A drone's gas analyser hangs from a two-part block, and this is the lower part. Datum: the block's centre, z up from its seam.

- Upper part: 94 x 122 mm, with corner lugs out to 124 mm. Its 6 mm bosses end at z = 21, at (±50, ±50). A recess 2 mm deep runs round its lower edge, 1.05 mm in from the outside.
- Neck below: meets this part at z = -18. A 22 mm spigot, 2 mm high, centres it.
- Four 7 mm posts come through from above on a 40 mm circle, at 45°. Their hexagon heads, 10 across flats and 3 high, carry the analyser and must not turn when screws are driven from below.
- Circuit board, 70 x 30 mm, at (0, 40), with holes at x = ±31 and leads through the middle.
- Load: 37 N per post in a hard landing.
- Light rain; 500 a year.

The load comes in at four post heads near the middle and leaves at four corners, so this is a tray with a stiff rim. I mould it in ASA with 2.2 mm walls.

The floor lies at z = -18. Each post gets a 7.2 mm hole and a hexagon nest 9.92 across flats, so its head presses in, cannot turn and stays put during assembly. A 22.2 mm hole takes the neck's spigot.

At the corners, wells rise to the upper part's bosses at z = 21. Screws go up inside them from below and bear on 2.4 mm of plastic. Two bosses hold the board 9 mm above the floor.

The outer wall stops 1 mm below the seam. A lip stands up inside it and enters the upper part's recess with 0.17 mm of play at the sides. The gap looks deliberate, hides small mismatches, and the lip keeps splashes out. Inner corners are coved by 1 mm.

The lip ends at z = 1.7, which is 0.3 mm short of the recess's roof, so that only the wells set the height. If it went up to z = 2, just where the recess ends, it would have no play in height. A slightly tall lip or short well would keep the wells off their bosses, and the screws would then strain the plastic.

The part in CadQuery (millimetres):

```python
"""Block bottom."""

import math
import cadquery as cq

COVE = 1
WELL_FLOOR = 2.4
WELL_D = 6.6
BOSS_D = 6
PILOT_D = 2.4
M3_CLEAR = 3.4
BLOCK, BLOCK_LUG, BLOCK_LUG_AT = (94, 122), (24, 22), (100, 100)
BLOCK_FOOT, BLOCK_SEAM, BLOCK_WALL, REVEAL, BLOCK_WELL_TOP = 199, 217, 2.2, 1, 238
NECK_SCREW_PCD = 40
NECK_BORE = 18
NECK_POST_FLATS = 10
NECK_POST_HEAD = 3
NECK_POST_WAY = 7.2
SUPPLY_SCREW_X = 31
SUPPLY_UP = 9
SUPPLY_Y = 40


def polar(radius, angle):
    return radius * math.cos(math.radians(angle)), radius * math.sin(math.radians(angle))


def corners(width, length, x=0, y=0):
    return [(x + sx * width / 2, y + sy * length / 2) for sx in (1, -1) for sy in (1, -1)]


def mirrored(half):
    """A whole outline from the points of its +x half."""
    return [*half, *((-x, y) for x, y in reversed(half))]


def pin(x, y, z0, z1, d, draft=1.0):
    """An upright boss or cored hole, d across at z0; it narrows toward z1 by the draft."""
    tip = d - 2 * abs(z1 - z0) * math.tan(math.radians(draft))
    return cq.Solid.makeCone(d / 2, tip / 2, abs(z1 - z0), cq.Vector(x, y, z0), cq.Vector(0, 0, z1 - z0))


NECK_SCREWS = [polar(NECK_SCREW_PCD / 2, a) for a in range(45, 360, 90)]


def block_form(z0, z1, inset):
    """The mount block's outline with its four lugs, drawn with draft from z0 to z1; heights count from its seam."""
    (w, l), (lug_w, lug_l), (x, y) = BLOCK, BLOCK_LUG, (v / 2 for v in BLOCK_LUG_AT)
    plans = []
    for z, less in ((z0, inset), (z1, inset + abs(z1 - z0) * math.tan(math.radians(1)))):
        outer, step = x + lug_w / 2 - less, y - lug_l / 2 + less
        outline = mirrored([(outer, less - l / 2), (outer, -step), (w / 2 - less, -step), (w / 2 - less, step), (outer, step), (outer, l / 2 - less)])
        plan = (
            cq.Sketch()
            .polygon([*outline, outline[0]])
            .vertices()
            .filter(lambda v: abs(v.X) > x)
            .fillet(8 - less)
            .reset()
            .vertices()
            .filter(lambda v: abs(v.X) < w / 2 + 0.01 and abs(v.Y) < y)
            .fillet(2 + less)
            .reset()
        )
        plans.append(plan.moved(cq.Location(cq.Vector(0, 0, z))))
    return cq.Workplane("XY").placeSketch(*plans).loft(ruled=True)


BLOCK_SCREWS = corners(*BLOCK_LUG_AT)
WELL_H, FOOT_H = (z - BLOCK_SEAM for z in (BLOCK_WELL_TOP, BLOCK_FOOT))


def block_windows():
    """Screw wells and holes in the lower half"""
    floor = WELL_H - WELL_FLOOR
    wells = [pin(x, y, floor, FOOT_H - 1, WELL_D, -0.7).fuse(pin(x, y, floor, WELL_H + 1, M3_CLEAR, 0.5)) for x, y in BLOCK_SCREWS]
    return [*wells, *(pin(x, y, FOOT_H + BLOCK_WALL + 1, FOOT_H - 1, d, -1) for x, y, d in ((0, 0, NECK_BORE + 4.2), *((*p, NECK_POST_WAY) for p in NECK_SCREWS)))]


floor = FOOT_H + BLOCK_WALL
skin = block_form(-REVEAL, FOOT_H, 0).faces("<Z").edges().fillet(1.5)
lip = block_form(-REVEAL, 1.7, 1.2)  # the lip ends 0.3 short of its recess's roof, so that only the wells set the height
room = block_form(2, floor, BLOCK_WALL).faces("<Z").edges().fillet(COVE)

bottom = skin.union(lip).cut(room)
for x, y in BLOCK_SCREWS:
    bottom = bottom.union(pin(x, y, WELL_H, floor, WELL_D + 3, -0.7))
for x in (SUPPLY_SCREW_X, -SUPPLY_SCREW_X):
    bottom = bottom.union(pin(x, SUPPLY_Y, floor + SUPPLY_UP, floor, BOSS_D, -1).cut(pin(x, SUPPLY_Y, floor + SUPPLY_UP, floor, PILOT_D, 0.5)))

# nests for the heads of the neck's posts
across_corners = 1 / math.cos(math.radians(30))
nest_flats = NECK_POST_FLATS - 0.08
nest_room = (
    cq.Workplane("XY", origin=(0, 0, floor))
    .polygon(6, nest_flats * across_corners)
    .workplane(offset=NECK_POST_HEAD)
    .polygon(6, (nest_flats + 2 * NECK_POST_HEAD * math.tan(math.radians(0.7))) * across_corners)
    .loft(ruled=True)
)
nest = (
    cq.Workplane("XY", origin=(0, 0, floor))
    .polygon(6, (NECK_POST_FLATS + 3) * across_corners)
    .extrude(NECK_POST_HEAD, taper=0.7)
    .cut(nest_room)
)
for x, y in NECK_SCREWS:
    bottom = bottom.union(nest.translate((x, y, 0)))

for window in block_windows():
    bottom = bottom.cut(window)

result = bottom
```
